An angle sensor reads a ring magnet (22.05 mm bore, 27 mm outside, 3 mm high) that must turn with a 19.99 mm shaft to within 1°. The shaft has a flat 9 mm from its axis; measured down from the lower face of its bottom bearing, whose inner ring is 23.8 mm across, the magnet's top belongs at 1.2 mm, a circlip begins at 5 mm, and a 29 mm bore surrounds it all. To change a shaft seal, mechanics must take the magnet off unharmed and put it back at the same angle; the piece that holds it is needed 200 times a year.

A magnet glued to the shaft would break when the seal is changed. Glued to a sleeve of its own, it comes off whole.

The sleeve slides on to the shaft and fills the 5 mm between bearing and circlip. Its bore has the same flat as the shaft, so it fits at one angle only. With 0.05 mm of play over the nominal 20 mm, and the shaft 0.01 mm under it, it could turn by about 0.73° each way at the very worst, which is nearly 1.5° from end to end. That would miss the 1° by nearly 0.5° if the sensor is zeroed with the sleeve at one end of its play. The play is therefore only 0.02 mm, with a bore of 20.02 mm and its flat 9.01 mm from the axis; that leaves about 0.7° from end to end.

The body is 22 mm outside, which leaves a thin film for glue under the magnet. A flange 1.2 mm thick at the top sets the magnet's height. At 23.5 mm across it touches only the bearing's inner ring and never rubs on the outer one.

303 stainless is practically non-magnetic, so it does not short the magnet's field as plain steel would. The sleeve is turned, and the flatted bore runs right through so that it can be broached.

The part in CadQuery (millimetres):

```python
"""Magnet carrier."""

import math

import cadquery as cq

LEAD_IN = 0.5
PAN_BEARING = (20, 32, 7)
SOCKET_PLAY = 0.02  # with 0.05 the magnet could turn by nearly 1.5 degrees on the shaft
CARRIER_D, CARRIER_L, CARRIER_FLANGE_D, CARRIER_FLANGE_T, HUB_FLAT = 22, 5, 23.5, 1.2, 9
CARRIER_SEAT = (PAN_BEARING[0], HUB_FLAT)  # diameter, axis to flat
C = LEAD_IN
CARRIER_SKIN = [(CARRIER_D - C, -CARRIER_L), (CARRIER_D, C - CARRIER_L), (CARRIER_D, -CARRIER_FLANGE_T), (CARRIER_FLANGE_D, -CARRIER_FLANGE_T), (CARRIER_FLANGE_D, 0)]


def half_section(skin):
    """The section of a turned piece, ready to be revolved about z."""
    points = [(d / 2, z) for d, z in skin] + [(0, skin[-1][1]), (0, skin[0][1])]
    return cq.Workplane("XZ").polyline(points).close()


def flatted(d, flat):
    """The section of a round shaft with one flat; the flat looks to +x."""
    y = math.sqrt((d / 2) ** 2 - flat**2)
    return cq.Workplane("XY").moveTo(flat, y).threePointArc((-d / 2, 0), (flat, -y)).close()


carrier = half_section(CARRIER_SKIN).revolve(360, (0, 0, 0), (0, 1, 0))
socket = flatted(CARRIER_SEAT[0] + SOCKET_PLAY, CARRIER_SEAT[1] + SOCKET_PLAY / 2).extrude(-CARRIER_L)

result = carrier.cut(socket)
```
